Two AA cells stand side by side in a battery tray, axes 14.6 mm apart, one with its plus down and the other with its minus down. This part joins them electrically on the tray's bottom wall and carries up to 2.2 A. Take the line through both axes as datum. The wall has a recess 24.5 mm wide from 5.2 mm in front of that line to the open back edge, 4.6 mm behind it. Along each side a lip reaches 1.1 mm in over the recess; the gap under the lips grows with the tray's draft from 0.8 mm at the recess's front to 1.0 mm at the back, and their tops stand 2 mm above its floor. A channel 2.8 mm wide runs forward on the centre line to the wall's front edge, 21.2 mm away, between two live contacts whose edges are 5.2 mm apart. A coil spring of 4.9 mm outside diameter and 0.5 mm wire is soldered on at the minus and presses with up to 7 N. Nothing at the plus may stand 2 mm above the recess's floor, where a reversed cell stops on the lips. Yearly need: 150,000.

The job is a flat bridge that slides in from the back and cannot slide out again. I stamp it from 0.4 mm DC01 steel and nickel-plate it, which solders well and keeps the contact faces clean. Between the cells the 9.4 mm wide strip has about 0.5 milliohm, so 2.2 A costs 1 mV and copper alloy would gain nothing.

The bridge is 24 mm wide. A leg of 2.6 mm runs forward through the channel, 1.3 mm clear of the live contact on each side. Its last 2.4 mm are bent down over the wall's front edge, with an inside radius equal to the thickness, and lock the link without a screw or glue.

Both cell positions get the same pressed dimple, 1.2 mm high. At the plus it meets the cell's button and, at 1.6 mm above the recess's floor, stays below a reversed cell. The gap under the lips would let the bridge rise 0.5 mm there, to 2.1 mm, but the spring at the minus holds it down whenever the other cell is in, and without that cell no current flows. At the minus its 3.8 mm foot centres the spring's 3.9 mm bore for soldering.

The part in build123d (millimetres):

```python
"""Cross link.

x runs across the tray, y toward its open back, where the battery door is, and z up from the recess's floor.
The line through this link's two cells, the outer row, lies at y = 14.6; y = 0 is on the axes of the inner row,
the two cells in front of them, whose contacts flank the leg. CELL_Y and TRAY_FRONT count from the robot's middle.
"""

import math
from build123d import *

CELL_PITCH = 14.6
CELL_Y = 1.8
TRAY_FRONT = -4.8
STRIP_T, STRIP_R, STRIP_W = 0.4, 0.4, 9.4
DIMPLE_D, DIMPLE_H = 1.4, (0.9, 1.2)  # inner and outer row; the step makes up for the tray's draft
CONTACT_END = 4.4  # from a cell's axis toward the door
CROSS_FROM = 5  # the cross link's other edge, from the outer cells' axes
TAB_W, TAB_L, EYE_TAB_L, TAB_HOLE = 2.6, 2.4, 4.6, 1.2  # a link's tab, and a terminal's with its solder eye


def slope(degrees):
    return math.tan(math.radians(degrees))


def rod(start, end, d, draft=0):
    """A boss, pin or hole: d across at start, widening toward end by draft (narrowing, if it is negative)."""
    way = Vector(end) - Vector(start)
    if draft:
        return Solid.make_cone(d / 2, d / 2 + way.length * slope(draft), way.length, Plane(start, z_dir=way))
    return Solid.make_cylinder(d / 2, way.length, Plane(start, z_dir=way))


def both_sides(half):
    """An outline that is symmetric about its second axis, from its right half."""
    return [*half, *((-u, v) for u, v in half[::-1] if u)]


def along(at, way, distance):
    return Vector(at) + Vector(way) * distance


X, Y, Z = Vector(1, 0, 0), Vector(0, 1, 0), Vector(0, 0, 1)
HANDS = (1, -1)
TAB_BEND = TRAY_FRONT - CELL_Y
BEND_L = math.pi / 2 * (STRIP_R + STRIP_T / 2)  # what the bend takes of a tab
BENT_EYE = (0, TAB_BEND - STRIP_R - STRIP_T / 2, TAB_W / 2 - STRIP_R - EYE_TAB_L + BEND_L)
CROSS_X, CROSS_Y = (CELL_PITCH + STRIP_W) / 2, CELL_PITCH - CROSS_FROM


def strip_outline(tab, root, half, end):
    return both_sides([(TAB_W / 2, TAB_BEND - tab), (TAB_W / 2, root), (half, root), (half, end)])


CROSS = (strip_outline(TAB_L, CROSS_Y, CROSS_X, CELL_PITCH + CONTACT_END), [(hand * CELL_PITCH / 2, CELL_PITCH, DIMPLE_H[1]) for hand in HANDS], [])


def contact_blank(outline, dimples, eyes):
    with BuildPart() as strip:
        with BuildSketch():
            with BuildLine():
                Polyline(*outline, close=True)
            make_face()
            for eye in eyes:
                with Locations(eye):
                    Circle(TAB_HOLE / 2, mode=Mode.SUBTRACT)
        extrude(amount=STRIP_T, dir=Z)
        for x, y, high in dimples:
            for z, mode in ((STRIP_T, Mode.ADD), (0, Mode.SUBTRACT)):
                add(rod((x, y, z + high), (x, y, z), DIMPLE_D, 45), mode=mode)
    return strip.part


def contact(outline, dimples, eyes):
    """As fitted, with its tab bent over the edge of the tray's wall."""
    with BuildPart() as strip:
        add(contact_blank(outline, dimples, eyes))
        split(bisect_by=Plane.XZ.offset(-TAB_BEND), keep=Keep.BOTTOM)
        revolve(strip.faces().sort_by(Axis.Y)[0], Axis((0, TAB_BEND, -STRIP_R), X), 90)
        extrude(strip.faces().sort_by(Axis.Z)[0], amount=TAB_BEND - outline[0][1] - BEND_L, dir=-Z)
        if eyes:
            add(rod(along(BENT_EYE, -Y, STRIP_T), along(BENT_EYE, Y, STRIP_T), TAB_HOLE), mode=Mode.SUBTRACT)
    return strip.part


result = contact(*CROSS)
```
